Two brackets hold a machine's table out from an upright steel plate; this is one of them. Take the corner where table and upright meet as datum. Screws come through the upright 25 and 125 mm below it, and through the table 25, 110 and 190 mm ahead of it, all M6 and all in the bracket's middle plane. Each bracket carries 172 N of table and yarn 320 mm ahead, and 150 N at 360 mm when somebody leans on the edge. A box and its leads stand between the brackets, so each may be no more than 13 mm thick. Ten are needed a year, for indoor use.

The load makes 172 × 0.32 + 150 × 0.36 = 109 N m. Pivoting on the bracket's foot, 150 mm down, the upper screw in the upright pulls 109,000 × 125 / (125² + 25²) = 840 N, which is light work for an M6.

All the screws enter edges, so the thickness follows from them: 12 mm leaves 3 mm of steel on each side of an M6 thread and stays within the 13 mm. That makes it a flat laser-cut plate with five tapped holes, with nothing to weld or bend.

The shape is a triangle, 205 mm along the table and 150 mm down the upright, since the moment grows toward the upright. A triangular window takes out about 0.46 kg. The bands round it are 28 mm at the top and 30 mm at the back, deep enough for the threads, and about 27 mm along the slope. Powder coating keeps off rust.

The model, in CadQuery:

```python
"""Gusset. The origin is the corner where table and upright meet, on one side face: x runs ahead under the table, y up, and z through the thickness."""

import math
import cadquery as cq

PITCH = {2: 0.4, 2.5: 0.45, 3: 0.5, 4: 0.7, 5: 0.8, 6: 1, 8: 1.25, 10: 1.5, 12: 1.75}
GUSSET_T = 12
GUSSET_L = 205
GUSSET_H = 150
GUSSET_TOE = 22
GUSSET_BACK_SCREWS, GUSSET_TOP_SCREWS = (25, 125), (25, 110, 190)


def tapped(d, deep):
    """What a tapped hole takes away, down from the origin."""
    drill, depth = d - PITCH[d], deep + 2 * PITCH[d]
    tip = depth + drill / 2 * math.tan(math.radians(20))
    return (
        cq.Workplane("XZ")
        .polyline([(0, 0), (d / 2, 0), (d / 2, -deep), (drill / 2, -deep), (drill / 2, -depth), (0, -tip)])
        .close()
        .revolve(360, (0, 0, 0), (0, 1, 0))
    )


def gusset_blank():
    window = (
        cq.Workplane("XY")
        .polyline([(30, -28), (30, -112), (150, -28)])
        .close()
        .extrude(GUSSET_T)
        .edges("|Z")
        .fillet(8)
    )
    return (
        cq.Workplane("XY")
        .polyline([(0, 0), (0, -GUSSET_H), (GUSSET_TOE, -GUSSET_H), (GUSSET_L, -GUSSET_TOE), (GUSSET_L, 0)])
        .close()
        .extrude(GUSSET_T)
        .edges("|Z")
        .filter(lambda e: e.Center().x > 1 and e.Center().y < -1)
        .fillet(6)
        .cut(window)
    )


gusset = gusset_blank()

back_hole = tapped(6, 14).rotate((0, 0, 0), (0, 1, 0), -90)
for down in GUSSET_BACK_SCREWS:
    gusset = gusset.cut(back_hole.translate((0, -down, GUSSET_T / 2)))

top_hole = tapped(6, 13).rotate((0, 0, 0), (1, 0, 0), -90)
for x in GUSSET_TOP_SCREWS:
    gusset = gusset.cut(top_hole.translate((x, 0, GUSSET_T / 2)))

result = gusset
```
